Between a planetary gearbox and its servomotor sits a hollow part that joins and centres them. Distances run backward from the gearbox's rear face. Angles are seen from the rear, with 0 on the right and 90 on top.

- Gearbox: a boss of 37.98 mm, 7 mm long; four M4 threads on a 46 mm circle at 45 degrees; a 3 mm dowel at 292.5 degrees on that circle, 3.5 mm proud.
- Motor: its face lies at 24.5 mm. It has a pilot of 59.98 mm, 2.5 mm long, and a 10 mm flange with four holes for M5 × 20 screws on a 90 mm circle at 45 degrees.
- Inside turns a clamp hub, 32 mm across, from 9.5 to 22.5 mm. Its M4 clamp screw lies across, 16 mm behind the face and 10.5 mm above the axis, with its head toward the side at 180 degrees, and is tightened with a 3 mm key once the motor is on.
- The rotor has a third bearing in the gearbox, so both centres must agree within hundredths.
- 5 Nm peak torque; dust and splashes; 85 mm width limit; 1,000 pieces yearly.

Alignment decides how this is made. Both centring bores, 38 and 60 mm, are finished by a boring head in one set-up on a block milled from aluminium plate. Each has 0.02 mm of play on its pilot.

The block is 75 mm square, which leaves about 3 mm of metal outside the M5 threads. These are 11.5 mm deep, for the 10 mm of screw that comes through the motor's flange.

A 6 mm floor takes the gearbox's M4 screws from inside, and a 3.03 mm hole fits the dowel. Behind the floor the 60 mm bore gives the 32 mm hub 14 mm of room all round, enough for the screw heads too.

An M6 hole in the side lies in line with the clamp screw and passes its 3 mm key. A countersink at its mouth lets a countersunk screw close it and seat on its head, flush with the side.

The model, in CadQuery:

```python
"""Adapter."""

import math
import cadquery as cq

PITCH = {2.5: 0.45, 3: 0.5, 4: 0.7, 5: 0.8, 6: 1}
CLEARANCE = {2.5: 2.9, 3: 3.4, 4: 4.5, 5: 5.5}
SINK = 2.24  # ISO 10642: head diameter over thread diameter
lead_in = 0.5
slip = 0.03
dowel_d = 3
plate_t = 6
output_l = 13
tube_l = 46.5
input_boss_d = 38
adapter_w, adapter_l, adapter_corner = 75, 24.5, 3
adapter_floor, adapter_dowel_angle = 6, 292.5
adapter_screw = 4
adapter_circle = 46
plug = 6
hub_head_l = 13
hub_gap = 2
clamp_offset = 10.5
motor_screw = 5
motor_circle = 90
motor_tap = 11.5
motor_pilot_d = 60
diagonals = [45 + 90 * k for k in range(4)]
tube_y = plate_t + output_l
adapter_y = tube_y + tube_l
flange_y = adapter_y + adapter_l
hub_head_y = flange_y - hub_gap - hub_head_l
clamp_y = hub_head_y + hub_head_l / 2


def polar(r, angle):
    return r * math.cos(math.radians(angle)), r * math.sin(math.radians(angle))


def circle_of(d, angles):
    return [polar(d / 2, a) for a in angles]


def drilled_depth(size, depth):
    """How deep the core hole goes under a thread of that depth."""
    return depth + 2 * PITCH[size]


boss_r, pilot_r = input_boss_d / 2, motor_pilot_d / 2
adapter_inside = [
    (0, 0),
    (boss_r + lead_in, 0),
    (boss_r, lead_in),
    (boss_r, adapter_floor - lead_in),
    (boss_r + lead_in, adapter_floor),
    (pilot_r, adapter_floor),
    (pilot_r, adapter_l - lead_in),
    (pilot_r + lead_in, adapter_l),
    (0, adapter_l),
]
adapter_holes = circle_of(adapter_circle, diagonals)
adapter_dowel_at = polar(adapter_circle / 2, adapter_dowel_angle)
motor_holes = circle_of(motor_circle, diagonals)

bore = cq.Workplane("XZ").polyline(adapter_inside).close().revolve(360, (0, 0), (0, 1))
screw_holes = (
    cq.Workplane("XY")
    .pushPoints(adapter_holes)
    .circle(CLEARANCE[adapter_screw] / 2)
    .extrude(adapter_floor)
)
dowel_hole = (
    cq.Workplane("XY")
    .pushPoints([adapter_dowel_at])
    .circle((dowel_d + slip) / 2)
    .extrude(adapter_floor)
)

part = (
    cq.Workplane("XY")
    .box(adapter_w, adapter_w, adapter_l, centered=(True, True, False))
    .edges("|Z")
    .chamfer(adapter_corner)
    .cut(bore)
    .cut(screw_holes)
    .cut(dowel_hole)
)

# tapped holes for the motor
part = (
    part.faces(">Z")
    .workplane(origin=(0, 0, 0))
    .pushPoints(motor_holes)
    .hole(motor_screw, motor_tap)
    .pushPoints(motor_holes)
    .hole(motor_screw - PITCH[motor_screw], drilled_depth(motor_screw, motor_tap))
)

# countersunk plug hole, over the clamp screw
part = (
    part.faces("<X")
    .workplane(origin=(0, clamp_offset, clamp_y - adapter_y))
    .cskHole(plug, SINK * plug, 90, depth=adapter_w / 2)
)

result = part
```
